This part closes the air cylinder in the rear of a robot tool changer's 55.5 mm round body, and centres the changer on the robot's flange, which has a 25 H7 recess and four M6 threads at radius 20, at 45° and every 90°. From the body's rear face, with z towards the tool and angles from +x, it meets a cylinder mouth 30.5 mm wide and 3.9 deep, a 1.5 mm airway that enters this mouth at z = 3.1, −90° and must stay open, a piston to be stopped at z = 3, an 11 mm spring seated at z = −4, M2.5 threads at radius 24 (60, 120, 240, 300°), and a 6 g6 dowel at radius 20, 0°, which stands out 6.4 mm and must enter the flange by 3 mm; a connector block sits at x below −20, from z = 7.5 up, and its two M3 cap screws go in from the rear at x = −24.1, y = ±8. It seals 0.85 MPa in oil mist and stops the piston's 430 N at 60 mm/s; 2,000 a year.

Nearly everything here is concentric, so I turn it from 6061-T6 bar, drill the holes on a mill and hard anodise it against wear and oil.

The plate is 3 mm thick. That takes an M2.5 countersunk head and leaves 3.4 mm of dowel for the flange. The spigot is 24.98 mm, for the 25 H7 recess, and 3.5 mm long. Its depth also houses the spring: an 11.5 mm pocket goes down to z = −4 and leaves a 2.5 mm floor.

On the cylinder side a 30.4 mm pilot enters the mouth. It ends at z = 2.5 with a 0.3 mm chamfer, so its rim stays below the airway. A groove of 28.9 mm squeezes a 1 mm O-ring to 0.8 mm. A 19 mm stop rises to z = 3 and meets the piston on a broad ring.

The dowel's hole is reamed in this part, so the cover alone sets its distance from the spigot. The pilot's play, 0.1 mm before coating, lets the body follow. I mask the spigot's side and the dowel's hole when the part is anodised: a 25 µm coat would bring the spigot to about 25.005 mm, over h7, and close a 6 H7 hole to under 5.99 mm, too tight for the dowel. A flat at x = −20 leaves the connector block's screws open to the rear; their 5.5 mm heads pass it by 1.35 mm.

CAD program (CadQuery, mm):

```python
"""Cover. z = 0 is the face that lies on the body."""

from math import cos, radians, sin
import cadquery as cq

EDGE = 0.3
LEAD_IN = 0.5
COATED_PLAY = 0.1  # the body's nickel and this part's hard anodising take half of it
BARREL_DEPTH = 15.5
MOUTH_D = 30.5
FLAT_X = -20
BOLT_R, BOLT_ANGLES = 20, (45, 135, 225, 315)
BOLT_HOLE_D = 6.6
SPIGOT_D, SPIGOT_H = 24.98, 3.5  # 25 h7
DOWEL_D = 6
STROKE, OVER_TRAVEL = 6.2, 2  # from the clamped tool back to unlocked, and on to the front stop
PISTON_H = 4.3
SPRING_POCKET_D = 11.5
PISTON_Z = BARREL_DEPTH - OVER_TRAVEL - PISTON_H
COVER_D, COVER_T = 55.3, 3
PILOT_H, STOP_D, SPRING_FLOOR_Z = 2.5, 19, -4
COVER_GROOVE_D = 28.9
COVER_GROOVE_W = 1.4
COVER_GROOVE_Z = 1.2
COVER_SCREW_R, COVER_SCREW_ANGLES = 24, (60, 120, 240, 300)
COVER_HOLE_D = 2.9
COVER_SINK_D = 5.8
PILOT_D, STOP_H = MOUTH_D - COATED_PLAY, PISTON_Z - STROKE
REAR = SPIGOT_H + COVER_T  # from the body's rear face to the spigot's end


def polar(r, angle):
    return r * cos(radians(angle)), r * sin(radians(angle))


BOLTS = [polar(BOLT_R, a) for a in BOLT_ANGLES]
COVER_SCREWS = [polar(COVER_SCREW_R, a) for a in COVER_SCREW_ANGLES]
DOWEL_AT = (BOLT_R, 0)

flange = cq.Workplane("XY").circle(COVER_D / 2).extrude(-COVER_T).edges("%CIRCLE").chamfer(EDGE)
spigot = cq.Workplane("XY").circle(SPIGOT_D / 2).extrude(-REAR).faces("<Z").edges().chamfer(LEAD_IN)
pilot = cq.Workplane("XY").circle(PILOT_D / 2).extrude(PILOT_H).faces(">Z").edges().chamfer(EDGE)
stop = cq.Workplane("XY").circle(STOP_D / 2).extrude(STOP_H)
groove = (
    cq.Workplane("XY", origin=(0, 0, COVER_GROOVE_Z))
    .circle(MOUTH_D / 2)
    .circle(COVER_GROOVE_D / 2)
    .extrude(COVER_GROOVE_W / 2, both=True)
)
beyond_flat = cq.Workplane("YZ", origin=(FLAT_X, 0, 0)).rect(2 * COVER_D, 2 * COVER_D).extrude(-COVER_D)

cover = (
    flange.union(spigot)
    .union(pilot)
    .union(stop)
    .cut(groove)
    .copyWorkplane(cq.Workplane("XY", origin=(0, 0, STOP_H)))
    .hole(SPRING_POCKET_D, STOP_H - SPRING_FLOOR_Z)
    .faces(">Z")
    .edges(cq.selectors.RadiusNthSelector(0))
    .chamfer(LEAD_IN)
    .cut(beyond_flat)
)
cover = cover.copyWorkplane(cq.Workplane("XY", origin=(0, 0, STOP_H))).pushPoints(BOLTS).hole(BOLT_HOLE_D)
# reamed to fit the dowel, so that the cover alone sets its distance from the spigot
cover = cover.copyWorkplane(cq.Workplane("XY", origin=(0, 0, STOP_H))).pushPoints([DOWEL_AT]).hole(DOWEL_D)
cover = (
    cover.copyWorkplane(cq.Workplane(cq.Plane((0, 0, -COVER_T), (1, 0, 0), (0, 0, -1))))
    .pushPoints(COVER_SCREWS)
    .cskHole(COVER_HOLE_D, COVER_SINK_D, 90)
)

result = cover
```
